A toy rover needs a red front lamp lens, 100,000 a year, that covers three small LEDs (one red, two 850 nm infrared) on a 1.0 mm board directly behind it. Measured from the lamp's centre, the shell's opening is 6.7 mm wide and 20.7 high with round ends, and its outer skin lies about 4.4 mm ahead of the lens's seat; the wall is 2 mm thick and stands clear of the seat. The shell parts level with the lamp's centre, so that each half has half of the opening and of the slots, and the lens is laid in before they close. Behind the opening stand two upright ribs, 1.1 mm thick with 9.4 mm between them, each with a slot 16.2 mm high and 2.4 mm deep that takes lens and board together; the lens must stand a little proud of the skin, survive knocks and let no light leak round its edge.

Red light and infrared must both pass and the lens will be knocked, so I mould it in red PC. The shell's slots can hold it without screws: a 1.2 mm flange carries ears 14.1 mm across and 16 high, which fill the slots together with the 1.0 mm board and leave 0.2 mm of play. Between the ribs the flange is 8.8 mm wide and 22.9 high, about 1 mm past the opening all round. The wall begins about 4.4 - 2 = 2.4 mm ahead of it, so a ray that slips past the flange's edge must slant in by 1 mm over 2.4 mm, or 0.8 mm over the wall's thickness; the gap there is under 0.2 mm wide, so the ray meets the lens and does not get out beside it. Light that scatters between flange and wall may still show as a thin red line round the lens; the first lamps must be looked at in the dark for that.

The lens body is 6.5 x 20.5 mm and rises 5.8 mm from the flange, about 1.4 mm proud of the skin. Its front curves over its height at a radius of 42 mm, with rounded edges. A pocket from behind gives the LEDs room; it leaves side walls of 1.3 mm at the flange and 2.7 mm at the middle of the front. Everything draws along one axis, and the pocket's corners are rounded by 0.65 mm.

The model, in CadQuery:

```python
"""Lamp lens."""

import cadquery as cq

RIB = 1.1
LAMP_SIZE = (6.5, 20.5)
LENS_DEEP, LENS_FLANGE, LENS_WALL = 5.8, 1.2, 1.3
SLOT_H, SLOT_OUT, SLOT_EAR = 16, 2, 3.8  # slotted ribs behind a lens: height of the ears in the slots, middle of the rib from the lens, ear past the lens


def oblong(width, height, r):
    """A rectangle with rounded corners."""
    return cq.Sketch().rect(width, height).vertices().fillet(r)


def slotted_plate(w, top):
    """A plate that stands between two slotted ribs, with an ear in each slot."""
    ear, neck = w / 2 + SLOT_EAR, w / 2 + SLOT_OUT - RIB / 2 - 0.3
    plate = cq.Workplane("XY", origin=(0, 0, -LENS_FLANGE))
    ears = plate.rect(2 * ear, SLOT_H).extrude(LENS_FLANGE).edges("|Z").fillet(0.6)
    middle = plate.rect(2 * neck, 2 * top).extrude(LENS_FLANGE).edges("|Z").fillet(1)
    return middle.union(ears)


size = LAMP_SIZE
crown_r = 42

w, h = size
corner_r = min(size) / 2 - 0.05

crown = (
    cq.Workplane("YZ", origin=(0, 0, LENS_DEEP - crown_r))
    .circle(crown_r)
    .extrude(10, both=True)
)

# room for the lamps
pocket = (
    cq.Workplane("XY", origin=(0, 0, -LENS_FLANGE))
    .placeSketch(oblong(w - 2 * LENS_WALL, h - 2 * LENS_WALL, corner_r - LENS_WALL))
    .extrude(LENS_FLANGE + LENS_DEEP - 2.7, taper=2)
    .faces(">Z")
    .edges()
    .fillet(LENS_WALL / 2)
)

# the foot of the lens on the flange
foot = cq.selectors.BoxSelector(
    (-w / 2 - 0.2, -h / 2 - 0.2, -0.1), (w / 2 + 0.2, h / 2 + 0.2, 0.1), boundingbox=True
)

result = (
    cq.Workplane("XY")
    .placeSketch(oblong(w, h, corner_r))
    .extrude(LENS_DEEP + 1, taper=1)
    .intersect(crown)
    .faces(">Z")
    .edges()
    .fillet(1.7)
    .union(slotted_plate(w, h / 2 + 1.2))
    .edges(foot)
    .fillet(LENS_WALL / 2)
    .cut(pocket)
)
```
